- Keeps a 3 mm mirror glass against the front lip of its frame, without rattle.
- Twelve sit round the glass's edge, so 240,000 a year.
- Between the back of the glass and a screwed-on 3 mm panel there are 4 mm.
- The lip supports the glass from its edge to 6 mm in; pressure much further in would bend the glass.
- Each pad is near one of the panel's screws, which lie 11 mm outside the glass's edge.
- The glass weighs 2.4 kg. With the mirror on its back, all of that rests on the pads, about 2 N each.
- It must take up scatter in the thickness of glass and rebate, and stay put while the panel is lined up.

Something soft and thicker than the gap is needed, and foam is the cheapest way to get it. A 6 mm sheet squeezed into 4 mm gives up a third of its thickness, so a few tenths of scatter in the glass or the rebate make little difference.

I make the pad a strip, 30 x 8 mm, laid along the glass's edge. Of its width, 6 mm lie over the lip, so most of its push goes straight through the glass into the frame. At 2 N over 240 mm² the glass's weight is under 0.01 MPa.

The sheet comes with adhesive on one face. The pad sticks to the glass, and the panel stays free to slide into line. Strips are cut with a steel-rule die, and 1 mm corner radii suit its bent blades.

The model, in CadQuery:

```python
"""Glass pad."""

import cadquery as cq

PAD_L = 30
PAD_W = 8
PAD_T = 6
PAD_R = 1

result = (
    cq.Workplane("XY")
    .rect(PAD_L, PAD_W)
    .extrude(PAD_T)
    .edges("|Z")
    .fillet(PAD_R)
)
```
